- Hollow driving pinion of a right-angle bevel pair in a robot wrist; a second drive shaft, 8 mm thick, runs through it at its own speed.
- Distances count from the point where the two gear axes cross.
- Mate: straight bevel wheel, 31 teeth, module 2, 4.5 mm face. Reduction 31:13.
- Outer bearings: bore 20 mm, at 45 to 52 and 55 to 62 mm; the first locates the pinion endwise.
- A clamping sleeve grips a 20 mm shank from 62 to 77.5 mm. Nothing may pass 78 mm.
- Inner shaft's bearings: a needle bearing 8 × 12 × 8 near the teeth, and a ball bearing 8 × 16 × 5 at the rear end.
- A 19 mm thrust bearing presses on the front face, at 26.3 mm.
- 1.7 N m peak, 750 rpm, greased. Make 1,200 a year.

Two shafts share one axis here, so the pinion is also a bearing housing. I turn it from 16MnCr5 and mill the 13 teeth gap by gap. It is then case-hardened, and the seats are ground.

The head is 29 mm across. Its flat front face, 25 mm over the tooth ends, backs the thrust bearing all round from the bore out to 18.4 mm, where the tooth gaps begin. The bearing's rim overhangs each gap by 0.3 mm, which does no harm. Behind the teeth a 22.3 mm neck runs to 45 mm and ends as the shoulder for the first bearing. From there a 20 mm shank serves both bearings and the sleeve.

Inside, the needle bearing is pressed into an 11.98 mm bore, 8.5 mm deep from the front. That leaves about 3.2 mm of steel under the tooth roots at the front face. A 9 mm bore then clears the inner shaft by 0.5 mm all round. At the rear a 16 mm seat, 5 mm deep, holds the ball bearing, with a 1 mm relief behind its inner ring. The wall there is 2 mm.

The part in CadQuery (millimetres):

```python
"""Bend pinion."""

import math
import cadquery as cq

LIGHT_PRESS = 0.02
SET_PLAY = 0.005


def spun(section):
    """A section of (radius, z) points turned about z."""
    return cq.Workplane("XZ").polyline(section).close().revolve(360, (0, 0, 0), (0, 1, 0))


def flank_angle(radius, pitch_radius, thickness, pressure_angle=20):
    """Half the angle, in radians, of an involute tooth at a radius."""
    pressure = math.radians(pressure_angle)
    roll = math.acos(min(1, pitch_radius * math.cos(pressure) / radius))
    return thickness / 2 / pitch_radius + math.tan(pressure) - pressure - math.tan(roll) + roll


class Bevel:
    """A straight bevel gear with stub teeth, its cone's apex at the origin, lapped with its mate; milled instead of generated"""

    def __init__(self, teeth, mate, face, module=2):
        self.teeth = teeth
        self.mate = mate
        self.face = face
        self.module = module

    @property
    def cone(self):
        return math.atan2(self.teeth, self.mate)

    @property
    def toe(self):
        """The size of the teeth's small end, as a share of the large end."""
        return 1 - self.face / (self.module * math.hypot(self.teeth, self.mate) / 2)

    def heel(self, height):
        """Radius and z on the back cone, so many modules above the pitch circle."""
        return self.module * (self.teeth / 2 + height * math.cos(self.cone)), self.module * (self.mate / 2 - height * math.sin(self.cone))

    def flank(self):
        """One side of the gap that lies on +x, from root to tip at the large end."""
        pitch, points = self.heel(0)[0] / math.cos(self.cone), []
        for height in (-1, -0.75, -0.5, -0.25, 0, 0.25, 0.5, 0.75, 0.95):
            r, z = self.heel(height)
            angle = math.pi / self.teeth - flank_angle(pitch + height * self.module, pitch, self.module * math.pi / 2 - SET_PLAY) / math.cos(self.cone)
            points.append(cq.Vector(r * math.cos(angle), r * math.sin(angle), z))
        return points

    def rim(self):
        """The blank's section from the tips' small end, over the back cone, to the back face."""
        r, z = self.heel(0.8)
        back = self.heel(-1)[1] + 0.3
        return [(r * self.toe, z * self.toe), (r, z), (r, z + 0.3), (r - (back - z - 0.3) / math.tan(self.cone), back)]


def cut_bevel_teeth(blank, bevel):
    middle, crest = (cq.Vector(r, 0, z) for r, z in (bevel.heel(0), bevel.heel(1.2)))
    ends = []
    for share in (bevel.toe - 0.12, 1.04):
        *left, top = [p * (share * middle.dot(middle) / p.dot(middle)) for p in (*bevel.flank(), crest)]
        right = [cq.Vector(p.x, -p.y, p.z) for p in left[::-1]]
        ends.append(
            cq.Wire.assembleEdges(
                [
                    cq.Edge.makeSpline(left),
                    cq.Edge.makeLine(left[-1], top),
                    cq.Edge.makeLine(top, right[0]),
                    cq.Edge.makeSpline(right),
                    cq.Edge.makeLine(right[-1], left[0]),
                ]
            )
        )
    gap = cq.Workplane(obj=cq.Solid.makeLoft(ends, True))
    for i in range(bevel.teeth):
        blank = blank.cut(gap.rotate((0, 0, 0), (0, 0, 1), (i + 0.5) * 360 / bevel.teeth))
    return blank


WRIST_BACK, CROSS_X = 124, 76
PINION_END = 78
BEND_PINION = Bevel(13, 31, 4.5)
PINION_SHOULDER = WRIST_BACK - 3 - CROSS_X
PINION_FACE = BEND_PINION.rim()[0][1]
NEEDLE_FLOOR = PINION_FACE + 8.5


def bend_pinion_section():
    rim = BEND_PINION.rim()
    front, end, cup = PINION_FACE, PINION_END, (12 - LIGHT_PRESS) / 2
    shank = [(rim[-1][0], PINION_SHOULDER), (10, PINION_SHOULDER), (10, end - 0.5), (9.5, end)]
    return [(cup, front), *rim, *shank, (8, end), (8, end - 5), (6.5, end - 5), (6.5, end - 6), (4.5, end - 6), (4.5, NEEDLE_FLOOR), (cup, NEEDLE_FLOOR)]


result = cut_bevel_teeth(spun(bend_pinion_section()), BEND_PINION)
```
